- Closes one of two latch bays in a wafer pod's door. The other bay is the same, turned 180° about the door's centre; one shape must serve both.
- Datum, in mm: door centre, y up, x to the left as seen from the front; depth from the front face, which stays flush.
- Door tray: opening 359 x 301 with corners of radius 19, support at depth 2.5. The middle panel fills x ±55, y ±135, and reaches x 96 above y 77, with an inside corner of radius 7 at (55, 77) and outside corners of radius 9. Cover the rest, up to x 0.
- Seven bosses, seats at depth 5.5 in recesses 14 across: (165, ±120), (70, 55), (20, ±142.7), (154, 55), (104, -55). Screws 3.5 x 13, heads 6.6 x 2.9.
- A port's T key, head 13 x 4, enters upright at x 129, turns 90° and then holds the door.
- Keep in place: cam and spring, fronts at depth 2.7 and 2.9; two latch arms, 26 wide at x 129, fronts at depth 9, backed at y ±55 and ±120.
- Must drain after washing; 60 °C. Outside the wafer space.
- 60,000 a year.

This is a flat lid that also keeps the latch parts in place. It touches no wafer and has no charge to carry, so plain PC will do. Injection moulding forms the ribs and screw cups with the plate.

The plate is 2.5 thick, which fills the step in the tray and leaves 0.2 in front of the cam and 0.4 in front of the spring. Its edge clears the tray by about 0.5. Four ribs, 6.3 high, stand opposite the arms' supports and stop 0.2 short of the arms, so these slide but can't tip forward.

A screw head 2.9 high would stand out of a 2.5 mm plate. Each screw therefore sits in a cup that reaches back to the boss at depth 5.5. The cup's floor is 2.2 thick, and the head ends 0.4 below the door's face.

The key slot is 5.3 x 14. It lets the upright head through, but after a quarter turn the 13 mm head overlaps it by 3.8 on either side and holds the door. Four notches in the upper and lower edges let wash water out.

The model, in CadQuery:

```python
"""Door cover."""

import math
import cadquery as cq

DRAFT = 1
DOOR_W = 365
DOOR_H = 307
DOOR_R = 22
KEY_X = 129
KEY_SLOT = (5.3, 14)
CLEAR_D = 4.5
HEAD_ROOM = 10
PANEL = 3
COVER_T = 2.5
PLAY = 0.2
RECESS_X, RECESS_Y, LOBE_X, LOBE_Y = 52, 132, 93, 80
COVER_SCREWS, COVER_SEAT = [(165, 120), (165, -120), (70, 55), (20, 142.7), (20, -142.7), (KEY_X + 25, 55), (KEY_X - 25, -55)], 5.5
ARM_W = 26
ARM_Z = 9
SADDLES = (-120, -55, 55, 120)


def plate(points, thickness):
    """A plate through the points; a third number rounds that corner."""
    body = cq.Workplane("XY").polyline([p[:2] for p in points]).close().extrude(thickness)
    for p in points:
        if len(p) == 3:
            corner = cq.selectors.NearestToPointSelector((p[0], p[1], thickness / 2))
            body = body.edges("|Z").edges(corner).fillet(p[2])
    return body


def peg(d, root, end, draft=DRAFT):
    """A round boss or cored hole, d across at its root."""
    end_r = d / 2 - abs(end - root) * math.tan(math.radians(draft))
    return (
        cq.Workplane("XZ")
        .polyline([(0, root), (d / 2, root), (end_r, end), (0, end)])
        .close()
        .revolve(360, (0, 0, 0), (0, 1, 0))
    )


def make_door_cover():
    """Closes one latch bay, and holds its cam, arms and spring down."""
    inset = PANEL + 0.5
    side = 0.3
    w, h, r = DOOR_W / 2 - inset, DOOR_H / 2 - inset, DOOR_R - inset
    # the cut-out round the door's middle panel and its upper lobe, 0.5 clear of them
    x, y = RECESS_X + inset, RECESS_Y + inset
    lobe_x, lobe_y = LOBE_X + inset, LOBE_Y - inset
    cover = plate(
        [
            (side, -h),
            (w, -h, r),
            (w, h, r),
            (side, h),
            (side, y),
            (lobe_x, y, 6 + inset),
            (lobe_x, lobe_y, 6 + inset),
            (x, lobe_y, 10 - inset),
            (x, -y, 6 + inset),
            (side, -y),
        ],
        COVER_T,
    )

    # for the T key (SEMI E62)
    cover = cover.cut(cq.Workplane("XY").center(KEY_X, 0).rect(*KEY_SLOT).extrude(COVER_T))
    # wash water drains here
    drains = (
        cq.Workplane("XY")
        .pushPoints([(x, s * h) for x in (104, 154) for s in (1, -1)])
        .slot2D(12, 5)
        .extrude(COVER_T)
    )
    cover = cover.cut(drains)

    saddles = (
        cq.Workplane("XY", origin=(0, 0, COVER_T))
        .pushPoints([(KEY_X, y) for y in SADDLES])
        .rect(ARM_W - 2, 1.6)
        .extrude(ARM_Z - PLAY - COVER_T, taper=DRAFT)
    )
    cover = cover.union(saddles)

    boss = peg(HEAD_ROOM + 2.5, COVER_T, COVER_SEAT, 3)
    head = peg(HEAD_ROOM - 2, 0, COVER_SEAT - 2.2, 3)
    shank = peg(CLEAR_D - 0.5, 0, COVER_SEAT, 0)
    for x, y in COVER_SCREWS:
        cover = cover.union(boss.translate((x, y, 0)))
        cover = cover.cut(head.translate((x, y, 0))).cut(shank.translate((x, y, 0)))
    return cover


result = make_door_cover()
```
